We need the stiff half-cover on the open side of a robot's upper arm, at its shoulder end. 150 a year, with no budget for a mould.

Datums are the shoulder axis (z along the arm) and the arm's middle plane (x toward the beam).
- Beam: begins at x 28, sides at y ±30, each with an M3 thread at x 45, z 99.
- Opposite half-cover: starts at x 3, inner radius 73 near the seam. Two M2.5 screws come through its neck, square to it, at x 12. The neck flares, so they cross its foam's face at z 99 and its inner face at z 101.6, 58 mm from the centreline. Your part holds these screws.
- The next cover begins at z 145.5.
- The turret's round end, radius 83, swings past on your side.
- Foam goes on top: 6 mm on the turned face, finishing at radius 87 at z 90 and 81 at z 136; 5 mm on the hollow edge.

People may push or pull it with 150 N.

This half has to reach the beam on the far side of the middle plane, so it grows two tabs that run 51 mm past that plane and lie on the beam's sides. Their roots reach in over this half's own hollow, which a two-part mould couldn't release. Sintered PA12 forms them without a tool.

The tabs are 6 mm thick and 13 mm high. A 150 N pull gives 75 / (6 x (13 - 3.4)) = 1.3 MPa at each screw hole.

A sideways push is worse. The boss ends at x 17 and the beam begins at x 28, so the tab on the pushed side bends over 11 mm. If it takes the whole 150 N, that gives 150 x 11 / (13 x 6² / 6) = 21 MPa, and sintered PA12 breaks at about 48. A 3 mm tab would reach 85 MPa and break. M3 x 12 screws go through the tabs and 6 mm into the beam.

A boss at the root of each tab fills the space up to the other half's neck and takes a brass M2.5 insert in a 3.5 mm hole. The opposite half is thus held by this one and needs no screws into the metal.

The wall is 2 mm under the thick foam and 1.5 mm under the hollow edge. That edge lies 94 mm from the axis, which leaves 5 mm for foam and 6 mm of air to the turret. Near the far end two small tongues reach behind the opposite half and keep its edge from being pushed in by more than about 1 mm. Nothing backs this half's own edge there.

The model, in CadQuery:

```python
"""Shoulder lip shell."""

import math
import cadquery as cq

UPPER_ARM = 291  # shoulder to elbow
CLEARANCE = {2.5: 2.9, 3: 3.4, 4: 4.5, 5: 5.5, 8: 9}
BEAM_HALF = 30
PAD = 6
LINER = 2
BAND_LINER = 1.5  # the shell under the padded band of a link
LOBE_GAP, COVER_GAP = 3, 0.8  # middle plane to a lobe; between two halves
DRAFT = 1  # degrees
LOBE_SECTIONS = ((0, 0), (57, 0.48), (114, 1.25))  # across a lobe, and how far its outline has gone from inner to outer
COVER_SCREW_X = 12
COVER_TAB = 6  # thickness; a sideways push bends the tab between its boss and the beam
INSERT = (3.5, 4)  # for the cover screws

# the shoulder's skin
END = UPPER_ARM / 2 - 0.2
BAND = 5
SCREW = 99
TAB = (45, 99, BEAM_HALF)
LIP_VASE = [(60, 76), (76, 84), (90, 87), (104, 85), (122, 82), (136, 81)]
INNER = (83, [(42, 70), (73, 57), (99, 64), (126, 79), (138, 100)])
OUTER = (64, [(34, 59), (66, 55), (97, 60), (126, 78), (138, 100)])
LIP = (89, [(86, 22), (81, 40), (87, 52), (102, 63), (126, 79), (138, 100)])


def polar(radius, degrees):
    return radius * math.cos(math.radians(degrees)), radius * math.sin(math.radians(degrees))


def drill(d, depth, origin, way):
    """The tool for a hole down from a place whose z looks that way."""
    return cq.Workplane(cq.Plane(origin=origin, normal=way)).circle(d / 2).extrude(-depth)


def block(x, y, z):
    """A box between two values on each axis."""
    return (
        cq.Workplane("XY")
        .box(abs(x[1] - x[0]), abs(y[1] - y[0]), abs(z[1] - z[0]), centered=False)
        .translate((min(x), min(y), min(z)))
    )


def beside(curve, inset, count):
    """Evenly spaced points that lie inset to the left of a flat curve."""
    spots = [(curve.positionAt(k / count), curve.tangentAt(k / count)) for k in range(count + 1)]
    return [(p.x - inset * t.y, p.y + inset * t.x) for p, t in spots]


def vase(rows, end, inset, edge, past):
    """A body of revolution about z, inset from the curve through rows, that runs past the start of the edge at its end."""
    neck = rows[-1][1] - (rows[-2][1] - rows[-1][1]) * (end - edge - rows[-1][0]) / (rows[-1][0] - rows[-2][0]) / 2
    curve = cq.Edge.makeSpline([cq.Vector(r, z) for z, r in (*rows, (end - edge, round(neck)))])
    points = beside(curve, inset, 18)
    top = end - edge + past
    return (
        cq.Workplane("XZ")
        .spline(points, parameters=list(range(len(points))))
        .lineTo(points[-1][0], top)
        .lineTo(0, top)
        .lineTo(0, points[0][1])
        .close()
        .revolve(360, (0, 0), (0, 1))
    )


def across(half):
    """The curve through (z, half width), on both sides."""
    return cq.Edge.makeSpline([cq.Vector(-w, z) for z, w in half[:0:-1]] + [cq.Vector(w, z) for z, w in half])


def keyhole(half, x, inset):
    """That curve as an outline across x, closed beyond the vase."""
    points, far = beside(across(half), inset, 44), 130 - inset
    return (
        cq.Workplane("YZ", origin=(x, 0, 0))
        .spline(points, parameters=list(range(len(points))))
        .lineTo(far, 2 * far)
        .lineTo(-far, 2 * far)
        .close()
        .val()
    )


def drafted(depth):
    return depth * math.tan(math.radians(DRAFT))


def between(rows, at):
    (a, low), (b, high) = next(pair for pair in zip(rows, rows[1:]) if pair[1][0] >= at or pair[1] == rows[-1])
    return low + (high - low) * (at - a) / (b - a)


def lobe_rows(x):
    """A lobe's outline, that far from its inner face."""
    inner, outer = ([(-z, w) for z, w in (polar(radius, a) for a in (0, 30, 60, 90))] + neck for radius, neck in (INNER, OUTER))
    t = between(LOBE_SECTIONS, x)
    return [(a + (c - a) * t, b + (d - b) * t) for (a, b), (c, d) in zip(inner, outer)]


def lobe_key(inset):
    start = LOBE_GAP - 1
    return cq.Workplane(obj=cq.Solid.makeLoft([keyhole(lobe_rows(x), start + x, inset + drafted(x)) for x, _ in LOBE_SECTIONS]))


def lip_key(inset):
    half, start = [(LIP[0], 0), *LIP[1]], LOBE_GAP - COVER_GAP + 1
    return cq.Workplane(obj=cq.Solid.makeLoft([keyhole(half, start, inset), keyhole(half, start - 115, inset + 2)]))


def cover_screws():
    """Both seats on the shell, looking square out of the lobe's neck."""
    curve = across(lobe_rows(COVER_SCREW_X - LOBE_GAP))
    spot = min((curve.positionAt(k / 1000) for k in range(500, 1000)), key=lambda p: abs(p.y - SCREW))
    near = cq.Vector(COVER_SCREW_X, spot.x, spot.y)
    vertex = cq.Vertex.makeVertex(*near.toTuple())
    neck = min(lobe_key(BAND).faces().vals(), key=lambda f: f.distance(vertex))
    out = neck.normalAt(near)
    at = near - out * (neck.distance(vertex) - 0.05)
    return [((at.x, s * at.y, at.z), (out.x, s * out.y, out.z)) for s in (-1, 1)]


edge = LOBE_GAP - COVER_GAP
tab_x, tab_z, tab_y = TAB
low, high = SCREW - 3, min(SCREW + 11, tab_z + 8)
tongue, tongue_y = (END - 10.5, END - 5.5), LIP_VASE[-1][1] - PAD - LINER - 1.5

# A shell's outside, which pad and band are bonded to, and the room in it
outside = (
    vase(LIP_VASE, END, PAD, 1, past=4)
    .intersect(lip_key(BAND))
    .intersect(block((-150, edge), (-150, 150), (0, END)))
)
room = vase(LIP_VASE, END, PAD + LINER, 1, past=6).intersect(lip_key(BAND + BAND_LINER))
in_lobe = lobe_key(BAND + BAND_LINER)

for s in (-1, 1):
    room = room.cut(block((-6, 10), (s * tab_y, s * 100), (low, high)))
    room = room.cut(block((-8, 10), (s * (tongue_y - 2.5), s * 100), tongue))

shell = outside.cut(room)
for s, (screw_at, screw_way) in zip((-1, 1), cover_screws()):
    boss = block((edge, COVER_SCREW_X + 5), (s * tab_y, s * 100), (low, high))
    tab = block((COVER_SCREW_X - 6, tab_x + 6), (s * tab_y, s * (tab_y + COVER_TAB)), (min(low, tab_z - 5), max(high, tab_z + 5)))
    shell = (
        shell.union(boss.union(tab).intersect(in_lobe))
        .union(block((edge, edge + 6), (s * (tongue_y - 2.5), s * tongue_y), tongue))
        .cut(drill(INSERT[0], BAND_LINER + INSERT[1] + 1.5, screw_at, screw_way))
        .cut(drill(CLEARANCE[3], COVER_TAB, (tab_x, s * (tab_y + COVER_TAB), tab_z), (0, s, 0)))
    )

result = shell
```
